A scanner looks out of a level slot round the front of a delivery robot. Please design the slot's rear wall, 300 a year.

From the ground under the middle of the drive axle: the scanner's axis is at x = 0, y = 312 mm, and its head is 48 mm across. The slot's floor is at z = 143 and its ceiling at z = 192, both of 1.2 mm sheet that butts against your front face and is welded to it. The hood's side skins have their inner faces at x = ±233.8, and the slot's opening in them starts at y = 112.

The scanner should keep a view of 260 degrees. The frame behind carries a mast above y = 325, so it wants to reach as far forward as the view allows. The frame's front post will follow your shape 1 mm behind it, and shims of 0.5 to 1.5 mm fill that gap at the screws. Its M3 threads are square to your slanted sides, and their axes meet your front face at x = ±175, z = 180; the screws also hold the hood's front. The hood is welded, so expect its holes to scatter.

The sight line from the scanner to the slot's end drops 200 mm over 233.8 mm, which is 40.5 degrees. That gives 2 x (90 + 40.5) = 261 degrees, provided that the wall stays behind this line.

A straight wall at y = 112 would do it, but would hold the frame 150 mm further back in the middle. So the wall is a blunt V. Each side slopes at 40 degrees up to a flat, 110 mm wide, at y = 262. At the flat's ends the sight line passes at y = 265, 3 mm in front.

It is one strip of 1.2 mm DC01, laser-cut, with two bends, and needs no tool of its own. It is 51.4 mm high, so it covers the edges of both floor and ceiling and gives each a full seam.

Two 3.8 mm holes give the M3 screws 0.4 mm each way along the sheet for the welded hood's scatter. The shims at the post take up its length, but on the slope a longer or shorter hood also shifts the holes along the sheet: by 0.5 x tan 40 = 0.42 mm at the thickest or thinnest shim, which is more than their play. So the round holes drawn here fall short, and must become level slots of 3.8 x 4.6 mm. These give 0.8 mm each way along the sheet, and leave 0.38 mm for the other scatter. It is powder-coated with the hood.

The part in CadQuery (millimetres):

```python
"""Slot wall."""

import math
import cadquery as cq

HALF = 235
SKIN = 1.2
SLOT_LOW, SLOT_HIGH, SLOT_END = 143, 192, 112
VEE_ANGLE, VEE_FLAT = 40, 55
VEE_SCREW_X, VEE_SCREW_Z = 175, 180
INNER = HALF - SKIN
VEE_TIP = SLOT_END + (INNER - VEE_FLAT) * math.tan(math.radians(VEE_ANGLE))
HOOD_HOLE = 3.8


def sin(degrees):
    return math.sin(math.radians(degrees))


def cos(degrees):
    return math.cos(math.radians(degrees))


def tan(degrees):
    return math.tan(math.radians(degrees))


def vee(x, z):
    """A place on one of the slot's slanted walls."""
    way = (math.copysign(sin(VEE_ANGLE), x), cos(VEE_ANGLE), 0)
    point = (x, VEE_TIP - (abs(x) - VEE_FLAT) * tan(VEE_ANGLE), z)
    return cq.Plane(origin=point, xDir=(0, 0, 1), normal=way)


VEE_SCREWS = [vee(s * VEE_SCREW_X, VEE_SCREW_Z) for s in (-1, 1)]


def drill(body, places, d, reach=8):
    """Holes along each place's z, reaching that far to both sides."""
    for place in places:
        body = body.cut(cq.Workplane(place).circle(d / 2).extrude(reach, both=True))
    return body


end_x, end_y = INNER - SKIN * sin(VEE_ANGLE), SLOT_END - SKIN * cos(VEE_ANGLE)
bend_x, bend_y = VEE_FLAT - SKIN * tan(VEE_ANGLE / 2), VEE_TIP - SKIN

wall = (
    cq.Workplane("XY", origin=(0, 0, SLOT_LOW - SKIN))
    .polyline([
        (INNER, SLOT_END), (VEE_FLAT, VEE_TIP), (-VEE_FLAT, VEE_TIP), (-INNER, SLOT_END),
        (-end_x, end_y), (-bend_x, bend_y), (bend_x, bend_y), (end_x, end_y),
    ])
    .close()
    .extrude(SLOT_HIGH - SLOT_LOW + 2 * SKIN)
)
# the bends: inside radius first, then outside
wall = wall.edges("|Z and >>Y[-2]").fillet(SKIN)
wall = wall.edges("|Z and >Y").fillet(2 * SKIN)
wall = drill(wall, VEE_SCREWS, HOOD_HOLE)

result = wall
```
